A light top plate with radio gear stands above the equipment deck of a quadcopter, on posts at its edges. Design the post; six are needed a year.

- Clear height between the plates: 40 mm.
- Deck 2 mm thick, top plate 1.5 mm, both with 3.2 mm holes for M3 screws on the post's axis, 6 mm from the plates' edges.
- The top plate comes off often for work on the electronics, so the threads must last.
- Load: at most 0.15 kg above, at 10 g, shared by eight supports: 2 N each.
- Dry indoor air.

Two newtons is nothing for a metal post, so the thread sets the size. At 6 mm diameter an M3 thread keeps 1.5 mm of wall, and the post's rim stays 3 mm inside the plate's edge. Aluminium 6061-T6 is light, takes repeated screwing far better than plastic, and turns cleanly from bar.

Each end has a blind hole, drilled 11 mm deep and threaded for 8.5 mm. An M3 x 8 screw enters 6 mm from the deck's side and 6.5 from the top plate's, so neither bottoms. A single bore right through would be 40 mm deep at 2.5 mm diameter, sixteen diameters, which wanders and breaks drills.

The length is 40 mm, faced square. Chamfers of 0.3 mm on the rims and 0.2 mm lead-ins at the threads keep burrs off the plates.

The model, in build123d:

```python
"""Post."""

from math import radians, tan
from build123d import *

POST_D, POST_H = 6, 40
POST_THREAD, POST_DRILL = 8.5, 11  # depths
UP = (Align.CENTER, Align.CENTER, Align.MIN)


def tapped_hole(d, pitch, thread, drill):
    """The room of a blind tapped hole, from z = 0 upward, with its lead-in and the drill's point."""
    core = (d - pitch) / 2
    with BuildPart() as room:
        with BuildSketch(Plane.XZ):
            Polygon((0, 0), (d / 2 + 0.2, 0), (d / 2, 0.2), (d / 2, thread), (core, thread), (core, drill),
                    (0, drill + core / tan(radians(59))), align=None)
        revolve(axis=Axis.Z)
    return room.part


height = POST_H

room = tapped_hole(3, 0.5, POST_THREAD, POST_DRILL)
with BuildPart() as post:
    Cylinder(POST_D / 2, height, align=UP)
    chamfer(post.edges().filter_by(GeomType.CIRCLE), 0.3)
    with Locations(Location(), Location((0, 0, height), (180, 0, 0))):
        add(room, mode=Mode.SUBTRACT)

result = post.part
```
